Between the live conductor of a 28 kV junction and its rubber insulation, this part gives the field a smooth surface at conductor voltage, without voids, from -40 °C to a hot conductor at 90 °C. The conductor, centred on the datum, is a bar of 456.4 x 50 x 15 mm with round ends and 4 mm edges; 30 mm posts rise at x = -203.2, 101.6 and 203.2 and 20 mm posts at x = -101.6 and 0, each with a 4 mm weld fillet at its foot and a 5 mm deep pit below. The earthed jacket's inner faces lie 21.5 mm above and below the datum, at least 11 mm of insulation must remain, and cover is needed up each post past the jacket's opening but below the well floors at 35.9 mm; 2,000 a year.

Paint would follow every ripple of the welds, so I mould a skin of conductive EPDM over the primed conductor. It bonds to the metal and later cures to the insulation.

The skin is 2 mm thick on the bar, with its edge radius grown to 6 mm, and leaves 21.5 - 9.5 = 12 mm for insulation. It fills the pits under the posts. At each foot it flares 2.5 mm wider than the sleeve above, which keeps nearly 2 mm of rubber over the weld fillet.

The sleeves taper by 0.5 mm a side so that the mould's bushes draw off. They end 32.5 mm above the datum, 11 mm past the jacket's opening and 3.4 mm below the well floors, with a 1.5 mm radius so the end has no sharp rim. Parting line and gate lie on the bar's edge, where the insulation is thickest, and are buffed.

The model, in FreeCAD:

```python
"""Inner shield. Conductive skin at bus voltage: no edge or weld meets the insulation. Above it, conductive primer bonds the posts."""

import FreeCAD as App
import Part
from FreeCAD import Vector
from math import radians, sin, tan

PITCH = 101.6
BUSHINGS = [(i * PITCH, 0) for i in (-2, 1, 2)]
WELLS = [(i * PITCH, 0) for i in (-1, 0)]
CHANNEL_Z = 54
SHEET = 2.5
BODY_H = 48
CORE_TAPER = 0.5  # a side, on short cores
ROOF_Z = CHANNEL_Z - SHEET
BUS_Z = ROOF_Z - BODY_H / 2
POST_Z = 152.4
RIM_Z = 133.4
SEAT_DEPTH = 49
BUS_W, BUS_T, BUS_EDGE_R = 50, 15, 4
BUS_L = 4 * PITCH + BUS_W
POST_D, POST_FACE_D, POST_SPIGOT_D = 30, 28, 20
CONTACT_D, CONTACT_FACE_D, CONTACT_SPIGOT_D = 20, 19, 16
TIP_BEVEL = 30  # to the axis; face, bevel and thread are cut after welding, and the mould's cores close on them
SPIGOT_L = 10  # ends inside the bus, so that its weld lies sunk
SHIELD, SLEEVE_Z, SLEEVE_FLARE, SLEEVE_R = 2, 60, 2.5, 1.5
BUS_TOP_Z = BUS_Z + BUS_T / 2
CONTACT_Z = RIM_Z - SEAT_DEPTH
POST_H, CONTACT_H = POST_Z - BUS_TOP_Z, CONTACT_Z - BUS_TOP_Z
POST, CONTACT = (POST_D, POST_FACE_D, POST_H), (CONTACT_D, CONTACT_FACE_D, CONTACT_H)


def corner_arc(before, corner, after, r):
    """Start, middle and end of the arc that rounds a corner."""
    a, b = (before - corner).normalize(), (after - corner).normalize()
    half = a.getAngle(b) / 2
    middle = corner + (a + b).normalize() * (r / sin(half) - r)
    return corner + a * (r / tan(half)), middle, corner + b * (r / tan(half))


def rounded_bar(cover=0):
    """The bus without its holes, grown by a cover."""
    r, h = BUS_W / 2 + cover, BUS_T / 2 + cover
    x = BUS_L / 2 + cover - r
    outline = Part.Wire([
        Part.LineSegment(Vector(-x, -r, -h), Vector(x, -r, -h)).toShape(),
        Part.Arc(Vector(x, -r, -h), Vector(x + r, 0, -h), Vector(x, r, -h)).toShape(),
        Part.LineSegment(Vector(x, r, -h), Vector(-x, r, -h)).toShape(),
        Part.Arc(Vector(-x, r, -h), Vector(-x - r, 0, -h), Vector(-x, -r, -h)).toShape(),
    ])
    bar = Part.Face(outline).extrude(Vector(0, 0, 2 * h))
    rims = [e for e in bar.Edges if abs(e.CenterOfMass.z) > h - 0.01]
    return bar.makeFillet(BUS_EDGE_R + cover, rims)


def plain_post(d, face_d, high):
    """Round conductor that stands on the bus, bevelled round its contact face."""
    bevel_h = (d - face_d) / 2 / tan(radians(TIP_BEVEL))
    profile = Part.makePolygon([
        Vector(0, 0, 0),
        Vector(d / 2, 0, 0),
        Vector(d / 2, 0, high - bevel_h),
        Vector(face_d / 2, 0, high),
        Vector(0, 0, high),
        Vector(0, 0, 0),
    ])
    return Part.Face(profile).revolve(Vector(0, 0, 0), Vector(0, 0, 1), 360)


def conductor():
    """The room that the welded bus, posts and contacts take."""
    # without the weld beads, which lie inside the flares of the inner shield and in the pits under the spigots
    posts, pits = [], []
    for places, post, spigot_d in (BUSHINGS, plain_post(*POST), POST_SPIGOT_D), (WELLS, plain_post(*CONTACT), CONTACT_SPIGOT_D):
        for x, y in places:
            posts.append(post.translated(Vector(x, y, BUS_T / 2)))
            pits.append(Part.makeCylinder(spigot_d / 2, BUS_T - SPIGOT_L, Vector(x, y, -BUS_T / 2)))
    return rounded_bar().multiFuse(posts).cut(pits).removeSplitter()


def shield_sleeve(post_d):
    """Flares over the weld at a post's foot, passes the jacket's throat, and ends rounded."""
    r, foot = post_d / 2 + SHIELD, BUS_TOP_Z + SHIELD
    foot_axis, flare = Vector(0, 0, foot), Vector(r + SLEEVE_FLARE, 0, foot)
    waist, top = Vector(r + CORE_TAPER, 0, foot + SLEEVE_FLARE), Vector(r, 0, SLEEVE_Z)
    top_axis = Vector(0, 0, SLEEVE_Z)
    waist_arc = corner_arc(flare, waist, top, SLEEVE_R)
    top_arc = corner_arc(waist, top, top_axis, SLEEVE_R)
    profile = Part.Wire([
        Part.LineSegment(foot_axis, flare).toShape(),
        Part.LineSegment(flare, waist_arc[0]).toShape(),
        Part.Arc(*waist_arc).toShape(),
        Part.LineSegment(waist_arc[2], top_arc[0]).toShape(),
        Part.Arc(*top_arc).toShape(),
        Part.LineSegment(top_arc[2], top_axis).toShape(),
        Part.LineSegment(top_axis, foot_axis).toShape(),
    ])
    sleeve = Part.Face(profile).revolve(Vector(0, 0, 0), Vector(0, 0, 1), 360)
    return sleeve.translated(Vector(0, 0, -BUS_Z))


def shielded_bus():
    sleeves = []
    for places, sleeve in (BUSHINGS, shield_sleeve(POST_D)), (WELLS, shield_sleeve(CONTACT_D)):
        sleeves += [sleeve.translated(Vector(x, y, 0)) for x, y in places]
    return rounded_bar(SHIELD).multiFuse(sleeves).removeSplitter()


result = shielded_bus().cut(conductor()).removeSplitter()
Part.show(result)
```
